A washing drone of 128 kg stands on two skids, and this is the left one; positions are in mm from the ground under the rotors' middle, x rearward, y right, z up. Its upper ends enter 25 mm clamp bores at (-374, -115, 524) and (323, -116, 390), and its axis must pass five crossbars, each held by an M6 bolt through saddles for 25 mm tube, at (-446, -190, 306), (-495, -240, 116), (-151, -240, 102), (134, -240, 64) and (358, -220, 188), with a water manifold on two M5 bolts at x = -54 and -6 where z = 102. It carries 626 N standing and more on landing, on wet soil or gravel, and 300 are needed a year.

All the clamps suit 25 mm tube, so one length bent into legs and feet avoids every weld. I take 6061 with a 1.5 wall, bent in the T4 temper, aged to T6, drilled and anodised. All eight bends have a 62 mm radius, so one die does them.

The tube touches the ground in two places, under the front and rear legs, and its axis rises to 102 between them. A stone in the middle then has almost 80 mm of room under the bolts and doesn't rock the craft.

The legs lean outward by 125 mm. The craft balances under its rotors, at x = 0, and the feet bear mostly at their ends next to the legs, near x = -433 and 302. A rear leg thus takes 433/735 of 626 N, which gives 369 x 125 = 46 N·m at its clamp; over 614 mm³ that is 75 MPa, before the crossbars help. T6 yields near 275 MPa, so a landing at about 3.7 times the standing load bends the leg. I accept that for the low mass and a cheap spare.

Bolt holes are 6.6 for the bars and 5.5 for the manifold, drilled after bending.

The part in build123d (millimetres):

```python
"""Left skid."""

import math
from functools import cache
from build123d import *

def tan(degrees):
    return math.tan(math.radians(degrees))


SIDES = (-1, 1)
X, Y, Z = Vector(1, 0, 0), Vector(0, 1, 0), Vector(0, 0, 1)
CLEAR = {3: 3.4, 4: 4.5, 5: 5.5, 6: 6.6, 8: 9}
TAP_DRILL = {3: 2.5, 4: 3.3, 5: 4.2, 6: 5, 8: 6.8, 12: 10.5, 13.157: 11.8}
FRAME_Z, FRAME_PITCH = 492, 11  # the rails' middle, and how far they stand nose-up
MEMBER_X = 345
MEMBER_H = 54
SKID_D, SKID_WALL, SKID_R, SKID_Y = 25, 1.5, 62, 240
FRONT_LEG_AT, REAR_LEG_AT = (-371, 112), (322, 112)
SKID_CORNERS = [(-495, 160), (-495, 12.5), (-285, 12.5), (-198, 102), (97, 102), (185, 12.5), (364, 12.5), (364, 150)]
LEG_GAP = 9
BARS = {"Upper bar": (0, 0.6, X, Z, (-116, -84)), "Boom bar": (1, 0.3, -X, Z, ()), "Middle bar": (4, 0.16, Z, Z, (-30, 30)),
        "Pump bar": (5, 0.42, Z, Z, (-70, 70)), "Rear bar": (8, 0.16, X, X, (-70, 70))}
MANIFOLD_X = -30
MANIFOLD_SCREW = 24
LOW = (Align.CENTER, Align.CENTER, Align.MIN)


def facing(at, way, x=None):
    """A place at a point, with its z along a direction."""
    return Plane(origin=at, x_dir=x, z_dir=way).location


def point(place, x=0, y=0, z=0):
    return (place * Pos(x, y, z)).position


def heading(place, way=Z):
    return point(place, *way) - place.position


def rod(at, way, d, length, mode=Mode.ADD):
    with Locations(facing(at, way)):
        Cylinder(d / 2, length, align=LOW, mode=mode)


def drill(holes):
    """Holes (mouth, direction, diameter, depth); a tapped one ends with the length of its thread."""
    for at, way, d, depth, *thread in holes:
        rod(at, way, TAP_DRILL[d] if thread else d, depth, Mode.SUBTRACT)
        if thread:
            rod(at, way, d, thread[0], Mode.SUBTRACT)


def bent_tube(path, radius, d, wall):
    with BuildLine(mode=Mode.PRIVATE) as line:
        FilletPolyline(*path, radius=radius)
    with BuildSketch(Plane(path[0], z_dir=path[1] - path[0]), mode=Mode.PRIVATE) as section:
        Circle(d / 2)
        Circle(d / 2 - wall, mode=Mode.SUBTRACT)
    sweep(section.sketch, line.wire())


def rail_z(x):
    return FRAME_Z - x * tan(FRAME_PITCH)


def leg_top(end, side):
    x, y = FRONT_LEG_AT if end < 0 else REAR_LEG_AT
    return Vector(x, side * y, rail_z(end * MEMBER_X) - MEMBER_H / 2)


def skid_path(side):
    corners = [Vector(x, side * SKID_Y, z) for x, z in SKID_CORNERS]
    tops = [leg_top(end, side) + (knee - leg_top(end, side)).normalized() * LEG_GAP for end, knee in ((-1, corners[0]), (1, corners[-1]))]
    return [tops[0], *corners, tops[1]]


def crossing(bar, side):
    """Where a bar crosses a skid: at the skid's axis, z toward the bar, x along the skid."""
    straight, share, toward = BARS[bar][:3]
    a, b = skid_path(side)[straight:straight + 2]
    normal = (b - a).cross(Y).normalized()
    return facing(a + (b - a) * share, normal * math.copysign(1, normal.dot(toward)), b - a)


def skid_holes(side):
    places = [crossing(bar, side) for bar in BARS]
    holes = [(point(at, 0, 0, SKID_D / 2), heading(at, -Z), CLEAR[6], SKID_D + 3) for at in places]
    top = SKID_CORNERS[3][1] + SKID_D / 2
    return holes + [((MANIFOLD_X + k * MANIFOLD_SCREW, -SKID_Y, top), -Z, CLEAR[5], SKID_D + 3) for k in SIDES if side < 0]


def skid(side):
    with BuildPart() as tube:
        bent_tube(skid_path(side), SKID_R, SKID_D, SKID_WALL)
        drill([(Vector(at) - way, way, d, depth) for at, way, d, depth in skid_holes(side)])
    return tube.part


@cache
def make_left_skid():
    return skid(-1)


result = make_left_skid()
```
